Inside a robot's round body, a shelf has to carry two power modules and clamp between two tiers of M3 standoffs. From the shelf's centre (x right, y back), the standoffs stand at x = ±43, y = ±44. A converter board needs M3 screws at x = ±24, y = 13 and 31; a charger board at x = ±26, y = -46 and -18. Plugs are pushed into the charger from above by hand, with up to 40 N. Supply leads rise through the middle, between the boards, and a bundle of other leads passes behind; warm air must get up as well. The body slides down over everything and leaves a radius of 77 mm about an axis 8 mm behind the centre. Dry indoor use, 20 robots a year.

Screws and standoffs clamp this shelf hard, so it should be metal; aluminium is light and needs no coat indoors. Laser-cut 5052 sheet suits 20 a year.

A 104 mm square with 9 mm corners reaches 76 mm from the body's axis, inside the 77 mm allowed. Between the boards a 50 x 18 mm slot lets supply leads and air rise. At the back a notch, 52 mm wide and 14 mm deep, takes the other bundle, with its inner corners rounded.

The strip under the charger, in front of the slot, is 41 mm wide. Treated as a beam between standoffs 86 mm apart, 2 mm sheet bends about 0.3 mm under a 40 N push at 31 MPa. A push nearer the slot bends it more, but still far below the sheet's yield of about 190 MPa. All twelve screw holes are 3.4 mm.

CAD program (build123d, mm):

```python
"""Lower deck."""

from build123d import *

M3_CLEAR = 3.4
SHEET_CORNER = 3
DECK_SIDE, DECK_T, DECK_Y, DECK_CORNER = 104, 2, -8, 9
DECK_NOTCH_W, DECK_NOTCH_L, DECK_SLOT = 52, 14, (50, 18)
STANDOFFS = [(x, y) for y in (-44, 44) for x in (-43, 43)]  # from the deck's middle
CONVERTER_Y = 14
CONVERTER_HOLES = [(x, y) for y in (-9, 9) for x in (-24, 24)]
CHARGER_Y = -40
CHARGER_HOLES = [(x, y) for y in (-14, 14) for x in (-26, 26)]
MODULE_HOLES = [(x, CONVERTER_Y + y) for x, y in CONVERTER_HOLES] + [(x, CHARGER_Y + y) for x, y in CHARGER_HOLES]
holes = [(x, y - DECK_Y, M3_CLEAR) for x, y in MODULE_HOLES]

with BuildPart() as sheet:
    with BuildSketch() as outline:
        RectangleRounded(DECK_SIDE, DECK_SIDE, DECK_CORNER)
        with Locations((0, DECK_SIDE / 2)):
            Rectangle(DECK_NOTCH_W, 2 * DECK_NOTCH_L, mode=Mode.SUBTRACT)
        fillet(outline.vertices().filter_by(lambda v: abs(abs(v.X) - DECK_NOTCH_W / 2) < 0.1), SHEET_CORNER)
        with Locations((0, -2)):
            SlotOverall(*DECK_SLOT, mode=Mode.SUBTRACT)
        for x, y, d in holes + [(x, y, M3_CLEAR) for x, y in STANDOFFS]:
            with Locations((x, y)):
                Circle(d / 2, mode=Mode.SUBTRACT)
    extrude(amount=DECK_T)

result = sheet.part
```
